Cross members of a belt conveyor: they rest on two long frame tubes and carry the sheet beds under three belts.

Measured along the member from the middle between the frame tubes:

- Frame tubes: 100 mm wide, centres at ±232 mm, tops 80 mm below the beds' feet. Welded.
- Beds: centres at -464, 0 and +464 mm, each 330 mm wide, standing on the member.
- At +746 mm a plate 60 mm wide is welded to the end of two of the members; the other ends take pressed-in plastic caps.
- Load: an 80 kg board, which may rest on one member; a person leaning on the +746 mm end with 1,000 N.
- The beds lie 1 mm under the belts, so sag must stay well below that.
- 160 a year, painted, indoors.

The neighbours settle the height at 80 mm and one end at +746 mm. The other end stops at -632 mm, just past the last bed's foot, so the length is 1,378 mm. Width and wall are left to choose.

The long overhang is the test: 464 mm from the frame tube's edge to the end. With 1,000 N there, a 60 x 80 x 4 mm tube sees 464 N m over 22,000 mm³, or 21 MPa. With the span between the frame tubes bending too, the end sinks 1,000 x 514² x 978 / (3 x 210,000 x 879,000) = 0.47 mm, inside the 1 mm under the belts. The 60 mm width also matches the end plate.

S235 tube welds to the frame and only needs sawing. There are no holes: the ends are open while it is welded to the frame, so nothing has to vent.

The model, in OpenSCAD:

```openscad
// Bearer, lying along z with its height along y. z = 0 is the middle of its length, at +57 mm in the brief's measure; the +746 mm end is at +z.
// BEARER_X holds its ends as measured on the whole machine; only their distance counts here.

$fn = 96;

BEARER = [60, 80, 4];
BEARER_X = [-2508, -1130];
eps = 0.01;

function span(ends) = ends[1] - ends[0];

module rectangle_rounded(width, height, radius) {
    offset(r = radius)
        square([width - 2 * radius, height - 2 * radius], center = true);
}

length = span(BEARER_X);

width = BEARER[0];
height = BEARER[1];
wall = BEARER[2];

difference() {
    linear_extrude(height = length, center = true)
        rectangle_rounded(width, height, 2 * wall);
    linear_extrude(height = length + 2 * eps, center = true)
        rectangle_rounded(width - 2 * wall, height - 2 * wall, wall);
}
```
